The turning output of a motor: it carries the rotor's iron and passes an 18 mm cable bundle. z = 0 is the case front.

- Bearings: 30 x 42 x 7 at z 1.5 to 8.5, 35 x 47 x 7 at z 23.5 to 30.5; inner shoulders Ø33.2 and 38.2.
- Front cap: pilot to z 2.5, clamps the front inner ring; six M2 on Ø27 at 30° + 60°k, tips at z 12.
- Driven plate at z 34.5: six M3 on Ø28.5 at 60°k; case opening Ø35.3.
- Steel ring: bore 85 at z 18.3 to 20.5, flange bore 80.5 to z 22, six notches at 60°k, 0.6 deep, for locking.
- 42 magnets, 7° wide, radii 41 to 42.95, z 7.9 to 17.9: space them evenly.
- Fixed parts: stator and winding, radii 25.5 to 40.5, up to z 19.4; cover from z 22.5.

Loads: 2.4 N m, 149 N sideways at z 34.5, 566 rpm. Low inertia. 1,000 yearly.

Shaft and carrier are one piece of 6061-T6, turned from bar and then milled. That saves a joint, and aluminium keeps inertia low.

The bore is 22. At the rear, the M3 threads leave 1.75 to the bore and to the journal. Six pockets, 7 deep, stand between them; they leave only 1 mm under part of the rear bearing.

Closed holes for the cap's screws would leave 0.4 mm under the front bearing. Instead the screws pass the journal in open flutes and thread into the Ø33 body behind it, where 2 mm remains outside them.

The carrier is 2 thick, 0.6 clear of the winding, with six spokes 10 wide. Its skirt is 85.09 across, a 0.09 press in the steel ring. Metal staked from each spoke fills the ring's notches.

Forty-two slots in the skirt, 7.15° wide, leave fingers 3 high between the magnets. They set the pitch with 0.1 mm of play, and their floors stop the magnets.

The part in build123d (millimetres):

```python
"""Hollow shaft. The shaft once its carrier is staked into the rotor ring."""

import math
from build123d import *

CASE_D = 98.5
CASE_H = 28.5  # front flat to rear flat
BORE_D = 22
REAR_BOSS_H = 5
REAR_BOSS_Z = CASE_H + REAR_BOSS_H
SHAFT_END_Z = REAR_BOSS_Z + 1
EDGE = 0.2  # broken edges
LEAD_IN = 0.4  # length of the chamfer at the skirt's seat
SCREW_D = 2
OUTPUT_HOLES, OUTPUT_PCD = 6, 28.5
OUTPUT_HOLE, OUTPUT_MOUTH = (3, 0.5, 6.5, 8), 0.25  # depth
POCKET_PCD, POCKET_W, POCKET_ARC = 29, 4, 17
POCKET_DEPTH = 7
RETAINER_PCD = 27
RETAINER_HOLE = (SCREW_D, 0.4, 4.5, 5.5)  # in the shaft's body, behind the journal
DRILL_POINT = 140
MOUTH = 0.1  # countersink at the M2 holes of the cap's screws, a side
FRONT_BEARING = (30, 42, 7, 33.2, 39)  # ISO 15 size 6806, locates the shaft
REAR_BEARING = (35, 47, 7, 38.2, 44)  # ISO 15 size 6807, its outer ring slides
FRONT_BEARING_Z, REAR_BEARING_Z = 1.5, 23.5
FRONT_SHOULDER_Z = FRONT_BEARING_Z + FRONT_BEARING[2]
JOURNAL_FIT = 0.01  # k5
SHEETS, SHEET_T = 28, 0.35
STACK_Z, STACK_H = 8, SHEETS * SHEET_T
COIL_Z = STACK_Z + STACK_H / 2
POLES = 42
MAGNET_L = 10
MAGNET_ARC = 7
MAGNET_STOP_Z = COIL_Z + MAGNET_L / 2
FINGER_H, FINGER_PLAY = 3, 0.15  # 42 fingers on the carrier's skirt set the pole pitch; the play, in degrees, is 0.1 mm
COMB_Z, COMB_SLOT_ARC = MAGNET_STOP_Z - FINGER_H, MAGNET_ARC + FINGER_PLAY
IRON_D = 88.8
IRON_FLANGE = 1.5
SKIRT_D, SKIRT_FIT, SKIRT_BORE_D, SKIRT_R = 85, 0.09, 82.4, 3  # the ring is pressed on the skirt, both to IT7
CARRIER_D, CARRIER_PLAY = 80.5, 0.1
CARRIER_Z, CARRIER_TOP_Z = 20, 22
COLLAR_Z = CARRIER_TOP_Z - IRON_FLANGE
STAKE_D, STAKE_REACH, STAKE_H = 3, 0.6, 0.8  # notches in the ring's flange; the carrier is staked into them at each spoke
STAKE_R = CARRIER_D / 2 + STAKE_REACH - STAKE_D / 2
DENT_R, DENT_D, DENT_H = 38.8, 2.2, 0.7  # what the staking punch leaves
WINDOW_IN_D, WINDOW_OUT_D, SPOKE_W, WINDOW_R = 46, 74, 10, 3.5
SHAFT_BODY_D, SHAFT_COLLAR_D, SHAFT_NOSE_D = 33, 38, 34.9
PILOT_H = 1
CLAMP_GAP = 0.3
SHAFT_FRONT_Z = FRONT_BEARING_Z + PILOT_H + CLAMP_GAP
FLUTE_W, FLUTE_STOP = 2.5, 0.2  # the retainer's screws pass pilot and journal in open flutes, so that no thin wall lies under the bearing
FLUTE_Z = FRONT_SHOULDER_Z - FLUTE_STOP


def polar(r, angle):
    return r * math.cos(math.radians(angle)), r * math.sin(math.radians(angle))


def evenly(count, start=0):
    return [start + 360 * k / count for k in range(count)]


def on_circle(d, angles, z):
    return [(*polar(d / 2, a), z) for a in angles]


FRONT_JOURNAL_R, REAR_JOURNAL_R = (FRONT_BEARING[0] + JOURNAL_FIT) / 2, (REAR_BEARING[0] + JOURNAL_FIT) / 2
CARRIER_R, SKIRT_SEAT_R = (CARRIER_D - CARRIER_PLAY) / 2, (SKIRT_D + SKIRT_FIT) / 2
REAR_JOURNAL_Z = REAR_BEARING_Z + REAR_BEARING[2]
SHAFT_FRONT = [(FRONT_JOURNAL_R - 0.15, SHAFT_FRONT_Z), (FRONT_JOURNAL_R, SHAFT_FRONT_Z + 0.5), (FRONT_JOURNAL_R, FRONT_SHOULDER_Z),
               (SHAFT_BODY_D / 2, FRONT_SHOULDER_Z), (SHAFT_BODY_D / 2, COMB_Z), (SKIRT_SEAT_R - EDGE, COMB_Z),
               (SKIRT_SEAT_R, COMB_Z + EDGE)]
SHAFT_REAR = [(SHAFT_NOSE_D / 2 - EDGE, SHAFT_END_Z), (SHAFT_NOSE_D / 2, SHAFT_END_Z - EDGE), (SHAFT_NOSE_D / 2, REAR_JOURNAL_Z + 0.5),
              (REAR_JOURNAL_R, REAR_JOURNAL_Z), (REAR_JOURNAL_R, REAR_BEARING_Z), (SHAFT_COLLAR_D / 2, REAR_BEARING_Z),
              (SHAFT_COLLAR_D / 2, CARRIER_TOP_Z), (CARRIER_R - EDGE, CARRIER_TOP_Z), (CARRIER_R, CARRIER_TOP_Z - EDGE),
              (CARRIER_R, COLLAR_Z), (SKIRT_SEAT_R - 0.3, COLLAR_Z), (SKIRT_SEAT_R, COLLAR_Z - LEAD_IN)]
SHAFT_BORE = [(BORE_D / 2 + EDGE, SHAFT_FRONT_Z), (BORE_D / 2, SHAFT_FRONT_Z + EDGE), (BORE_D / 2, SHAFT_END_Z - EDGE),
              (BORE_D / 2 + EDGE, SHAFT_END_Z)]
OUTPUT_ANGLES = evenly(OUTPUT_HOLES)
POCKET_ANGLES = evenly(OUTPUT_HOLES, 180 / OUTPUT_HOLES)  # the windows and the retainer's screws stand here too


def half_section(points):
    """A closed outline (radius, z), ready to be revolved about Z."""
    with BuildSketch(Plane.XZ) as section:
        with BuildLine():
            Polyline(*points, close=True)
        make_face()
    return section.sketch


def tapped_hole(d, pitch, tapped, drilled, point=DRILL_POINT, mouth=MOUTH):
    """What a blind tapped hole takes away, from z = 0 down."""
    core = (d - pitch) / 2
    tip = core * math.tan(math.radians(90 - point / 2))
    with BuildPart() as hole:
        revolve(half_section([(0, 0), (d / 2 + mouth, 0), (d / 2, -mouth), (d / 2, -tapped), (core, -tapped), (core, -drilled),
                              (0, -drilled - tip)]), Axis.Z)
    return hole.part


def open_slots(pcd, angles, width):
    """Slots with a round end on a pitch circle, which run out radially."""
    with BuildSketch() as slots:
        for angle in angles:
            with Locations(polar(pcd / 2 + width, angle)):
                SlotCenterToCenter(2 * width, width, rotation=angle)
    return slots.sketch


def arc_slots(pcd, angles, width, arc):
    """Curved slots along a pitch circle."""
    with BuildSketch() as slots:
        for angle in angles:
            with BuildLine(mode=Mode.PRIVATE):
                middle = CenterArc((0, 0), pcd / 2, angle - arc / 2, arc)
            SlotArc(middle, width)
    return slots.sketch


def sector(r_in, r_out, start, end, corner=0):
    """A piece of a ring between two angles."""
    with BuildSketch() as shape:
        with BuildLine():
            CenterArc((0, 0), r_in, start, end - start)
            CenterArc((0, 0), r_out, start, end - start)
            Line(polar(r_in, start), polar(r_out, start))
            Line(polar(r_in, end), polar(r_out, end))
        make_face()
        if corner:
            fillet(shape.vertices(), corner)
    return shape.sketch


def rotor_window():
    """The opening between two spokes of the carrier."""
    with BuildSketch() as shape:
        add(sector(WINDOW_IN_D / 2, WINDOW_OUT_D / 2, *OUTPUT_ANGLES[:2]))
        for angle in OUTPUT_ANGLES[:2]:
            Rectangle(CASE_D, SPOKE_W, rotation=angle, mode=Mode.SUBTRACT)
        fillet(shape.vertices(), WINDOW_R)
    return shape.sketch


def stakes():
    """The notches of the rotor ring, and so the lugs of the carrier that fill them."""
    with BuildPart() as lugs:
        with BuildSketch(Plane.XY.offset(CARRIER_TOP_Z)):
            with PolarLocations(STAKE_R, OUTPUT_HOLES):
                Circle(STAKE_D / 2)
        extrude(amount=-STAKE_H)
    return lugs.part


def shaft_blank():
    """The output: shaft and rotor carrier in one piece, as it comes off the mill."""
    with BuildPart() as shaft:
        revolve(half_section(SHAFT_FRONT + SHAFT_REAR[::-1] + SHAFT_BORE[::-1]), Axis.Z)
        # room for the stator, inside the skirt
        with BuildSketch(Plane.XZ) as room:
            with Locations((SHAFT_BODY_D / 2, COMB_Z)):
                Rectangle((SKIRT_BORE_D - SHAFT_BODY_D) / 2, CARRIER_Z - COMB_Z, align=Align.MIN)
            fillet(room.vertices().group_by(Axis.Y)[-1], SKIRT_R)
        revolve(axis=Axis.Z, mode=Mode.SUBTRACT)
        # a slot in the skirt for each magnet, which stops on its floor
        with BuildSketch(Plane.XY.offset(COMB_Z)):
            with PolarLocations(0, POLES):
                add(sector(CARRIER_R, IRON_D / 2, -COMB_SLOT_ARC / 2, COMB_SLOT_ARC / 2))
        extrude(amount=FINGER_H, mode=Mode.SUBTRACT)
        # six windows leave six spokes
        with BuildSketch(Plane.XY.offset(CARRIER_Z)):
            with PolarLocations(0, OUTPUT_HOLES):
                add(rotor_window())
        extrude(amount=CARRIER_TOP_Z - CARRIER_Z, mode=Mode.SUBTRACT)
        # pockets and tapped holes of the output face
        with BuildSketch(Plane.XY.offset(SHAFT_END_Z)):
            add(arc_slots(POCKET_PCD, POCKET_ANGLES, POCKET_W, POCKET_ARC))
        extrude(amount=-POCKET_DEPTH, mode=Mode.SUBTRACT)
        with Locations(*on_circle(OUTPUT_PCD, OUTPUT_ANGLES, SHAFT_END_Z)):
            add(tapped_hole(*OUTPUT_HOLE, mouth=OUTPUT_MOUTH), mode=Mode.SUBTRACT)
        # flutes through the journal, and behind it the threads of the retainer's screws
        with BuildSketch(Plane.XY.offset(SHAFT_FRONT_Z)):
            add(open_slots(RETAINER_PCD, POCKET_ANGLES, FLUTE_W))
        extrude(amount=FLUTE_Z - SHAFT_FRONT_Z, mode=Mode.SUBTRACT)
        with Locations(*on_circle(RETAINER_PCD, POCKET_ANGLES, FLUTE_Z)):
            add(tapped_hole(*RETAINER_HOLE), rotation=(180, 0, 0), mode=Mode.SUBTRACT)
    return shaft.part


with BuildPart() as shaft:
    add(shaft_blank())
    # six lugs and the dents that their metal comes from
    add(stakes())
    with Locations(*on_circle(2 * DENT_R, OUTPUT_ANGLES, CARRIER_TOP_Z)):
        Cone(0, DENT_D / 2, DENT_H, align=(Align.CENTER, Align.CENTER, Align.MAX), mode=Mode.SUBTRACT)

result = shaft.part
```
